A cabinet door wraps round the corner of its housing, and its hinges must be hidden when it is shut. This is the moving half of a hinge. The datum is the hinge axis; x runs forward, y outward to the door's side.
- Pin: 4 mm, upright, in a fixed fork with a 26 mm gap.
- Door: 3 mm ABS. Outer faces at x −67 and y 9, corner radius 50 mm; its edge is at x −15. The leaf is bonded to the inside of this corner.
- Fixed side panel: from x −9 forward, between y 6 and y 9; from x 18 on it stands up to 8 mm farther out.
- The door swings 110° outward and must clear the panel throughout.
- Two hinges, 383 mm apart, carry the 1 kg door. Someone may lean on its free edge, 415 mm away, with 50 N.
- 200 a year.

The axis lies behind the fixed panel, so a straight leaf, 8 mm thick, would hit the panel's edge after about 12°. The leaf has to go round it. The farthest corner of that edge is 12.7 mm from the axis, so I lead an arc about the axis with an inner radius of 16 mm, which clears it by 3.3 mm. The arc covers 110°, the same as the swing. When the door is open, the spoke points rearward from the pin, past the panel's edge, and the arc has passed outside.

Nylon powder printing makes this hook and a 44 mm high pad that fits the door's rounded corner, for a large glue area. The eye is 25.6 mm high in the 26 mm fork and has a 4.3 mm bore.

Leaning on the door gives 50 × 415 / 383 = 54 N a hinge. The pin is 20 mm from the arc's middle line, so that is 1.1 N m. In the arc, 8 mm thick and 25.6 mm high, the stress is 4 MPa.

The part in FreeCAD (millimetres):

```python
"""Hinge leaf. The hinge axis stands at x = HINGE_X, y = HINGE_Y, and z = 0 is the leaf's mid-height."""

import math
import FreeCAD as App
import Part
from FreeCAD import Vector

WALL = 3  # formed ABS covers
BOND = 0.1  # glue line
CORE_HALF = 212
REAR_X = -412
REAR_R = 50
DOOR_EDGE = -360
HINGE_X = -345
HINGE_Y = 203
HINGE_R = 5
HINGE_PIN = 4
HINGE_MID = 26
DOOR_SWING = 110
NECK_R = 20
NECK_T = 8
LEAF_H = 44


def sin(degrees):
    return math.sin(math.radians(degrees))


def cos(degrees):
    return math.cos(math.radians(degrees))


def block(x, y, z):
    """A box between the limits (low, high) on each axis."""
    return Part.makeBox(x[1] - x[0], y[1] - y[0], z[1] - z[0], Vector(x[0], y[0], z[0]))


def from_hinge(radius, angle):
    return Vector(HINGE_X + radius * cos(angle), HINGE_Y + radius * sin(angle), 0)


def door_corner(side, x, y, z):
    """A block that fits the inside of one of the door's corners."""
    centre = Vector(REAR_X + REAR_R, side * (CORE_HALF - REAR_R), z[0])
    corner = Part.makeCylinder(REAR_R - WALL - BOND, z[1] - z[0], centre)
    return corner.common(block(x, sorted(side * v for v in y), z))


def make_hinge_leaf():
    """A gooseneck that swings out round the side panel's edge; its spoke points rearward when the door is open."""
    spoke = 180 + DOOR_SWING
    height = HINGE_MID - 0.4
    up = Vector(0, 0, height)
    axis = Vector(HINGE_X, HINGE_Y, 0)

    inner = NECK_R - NECK_T / 2
    outer = NECK_R + NECK_T / 2
    middle = 180 + DOOR_SWING / 2
    start_tip = from_hinge(NECK_R, 180) + Vector(0, NECK_T / 2, 0)
    end_tip = from_hinge(NECK_R, spoke) + Vector(cos(spoke + 90), sin(spoke + 90), 0) * (NECK_T / 2)
    arcs = [
        Part.Arc(from_hinge(outer, 180), from_hinge(outer, middle), from_hinge(outer, spoke)),
        Part.Arc(from_hinge(outer, spoke), end_tip, from_hinge(inner, spoke)),
        Part.Arc(from_hinge(inner, spoke), from_hinge(inner, middle), from_hinge(inner, 180)),
        Part.Arc(from_hinge(inner, 180), start_tip, from_hinge(outer, 180)),
    ]
    neck = Part.Face(Part.Wire([arc.toShape() for arc in arcs])).extrude(up)

    points = [
        from_hinge(HINGE_R - 0.3, spoke - 90),
        from_hinge(NECK_R, spoke - 11),
        from_hinge(NECK_R, spoke + 11),
        from_hinge(HINGE_R - 0.3, spoke + 90),
    ]
    web = Part.Face(Part.makePolygon(points + points[:1])).extrude(up)

    # the barrel's seam lies inside the spoke
    barrel = Part.makeCylinder(HINGE_R, height, axis)
    barrel.rotate(axis, Vector(0, 0, 1), spoke)

    leaf = neck.multiFuse([web, barrel])
    leaf = leaf.cut(Part.makeCylinder(HINGE_PIN / 2 + 0.15, height, axis))
    leaf.translate(Vector(0, 0, -height / 2))
    leaf = leaf.fuse(door_corner(1, (-400, DOOR_EDGE - 2), (192, 220), (-LEAF_H / 2, LEAF_H / 2)))
    return leaf.removeSplitter()


result = make_hinge_leaf()
Part.show(result)
```
